A safety scanner looks out through a slot across the front of our cart's skirt. Behind the slot we need a floor and a back wall, so that nobody can reach or see into the electronics.

Datum: floor under the cart's centre, x across, y forward. The slot runs from z 135 to 173 and ends round the corners at x ±332, y 430; the view must stay free to there. The skirt's inside is at y 498 in the middle. Keep 6 mm from it everywhere. The scanner stands at x 0, y 461: its square base ends at z 131, and a round head of 50 mm goes on up to z 171. Two chassis tabs with 4.5 mm holes offer support at x ±140, y 461, top at z 113. A separate roof at z 173 will be joined to the back wall. It carries only itself. 300 a year.

One bend makes both faces: an angle of 1.5 mm DC01 with its floor's top at z 135, level with the slot's lower edge, and the face of its back at y 427.6. That is about 2 mm behind the slot's ends, so the wall doesn't cut into the view. The back stops at z 171.5, below the roof, which laps it and is spot welded there.

The blank's front edge follows the skirt with 6 mm between them, and on into the corners, so the skirt can be a little out of shape and still come off upward. The sheet is cut off square at x ±320, so at the ends of the back wall the gap widens to 9.5 mm. That leaves a narrow slit to peep through, and with skirt and chassis each 3 mm out it can reach 15.5 mm, which lets a 12 mm test finger in. So as drawn the shelf doesn't keep eyes and fingers out at its ends. The sheet must run on to x ±324, where it is 6 mm from the skirt, and the back must end there in 20 mm flanges bent to the rear, so that one looks and reaches only along the skirt.

A 52 mm hole lets the scanner's head through with 1 mm all round, and the sheet clears the base below by 2.5 mm. Two 7.1 mm holes take pressed-in M4 stand-offs, 22 mm long, which reach down to the chassis tabs. It is laser-cut, bent, and painted with the roof on.

The model, in OpenSCAD:

```openscad
// Scanner shelf. Floor and back of the scanner slot.

$fn = 96;

LENGTH = 1000;
WIDTH = 690;
DECK_Z = 295;
CORNER_R = 110;
BOW_R = 2400;
BOW_FLAT = 20;
SKIRT_T = 2;
SHELL_GAP = 6;  // from the skirt to the chassis; each weldment holds 3 either way over its length
SLOT_Z = 154;
SLOT_H = 38;
SLOT_ANGLE = 28;  // scanner slot; it starts this far round the front corners
SCANNER_Y = 461;
SCANNER_HEAD = 50;
HOOD_T = 1.5;
HOOD_SCREW_X = 140;
STANDOFF_D = 7.1;
SPAN = BOW_R - CORNER_R;
BOW_ANGLE = asin((WIDTH / 2 - CORNER_R) / norm([SPAN, BOW_FLAT])) - atan2(BOW_FLAT, SPAN);
BOW_CY = LENGTH / 2 - BOW_R;
CORNER_X = WIDTH / 2 - CORNER_R;
CORNER_Y = BOW_CY + SPAN * cos(BOW_ANGLE) - BOW_FLAT * sin(BOW_ANGLE);
HOOD_Y = CORNER_Y + CORNER_R * sin(SLOT_ANGLE) - 2;
SIDES = [1, -1];

low = SLOT_Z - (SLOT_H + HOOD_T) / 2;
back = HOOD_Y - HOOD_T / 2;
top = SLOT_Z + SLOT_H / 2 - HOOD_T;
eps = 0.1;

function arc(centre, r, from, to, steps = 48) =
    [for (i = [0:steps])
        let (a = from + (to - from) * i / steps)
        centre + r * [cos(a), sin(a)]];

// The section of a sheet bent at right angles along a centre line.
module folded(t, r) {
    bend = [back, low] + (r + t / 2) * [1, 1];
    polygon(concat(
        arc(bend, r + t, 180, 270),
        [[LENGTH / 2, low - t / 2], [LENGTH / 2, low + t / 2]],
        arc(bend, r, 270, 180),
        [[back + t / 2, top], [back - t / 2, top]]
    ));
}

// The front half of the shell seen from above, set in from its outside.
module shell_plan(inset) {
    polygon(concat(
        [[WIDTH / 2 - inset, 0]],
        arc([CORNER_X, CORNER_Y], CORNER_R - inset, 0, 90 - BOW_ANGLE),
        arc([0, BOW_CY], BOW_R - inset, 90 - BOW_ANGLE, 90 + BOW_ANGLE, 96),
        arc([-CORNER_X, CORNER_Y], CORNER_R - inset, 90 + BOW_ANGLE, 180),
        [[-WIDTH / 2 + inset, 0]]
    ));
}

// An angle across the front, trimmed just clear of the skirt.
module slot_liner() {
    intersection() {
        rotate([90, 0, 90])
            linear_extrude(2 * (CORNER_X + CORNER_R * cos(SLOT_ANGLE) - 12), center = true)
                folded(HOOD_T, HOOD_T);
        linear_extrude(DECK_Z)
            shell_plan(SKIRT_T + SHELL_GAP);
    }
}

difference() {
    slot_liner();
    translate([0, SCANNER_Y, low]) {
        cylinder(r = SCANNER_HEAD / 2 + 1, h = HOOD_T + 2 * eps, center = true);
        for (i = SIDES)
            translate([i * HOOD_SCREW_X, 0, 0])
                cylinder(d = STANDOFF_D, h = HOOD_T + 2 * eps, center = true);
    }
}
```
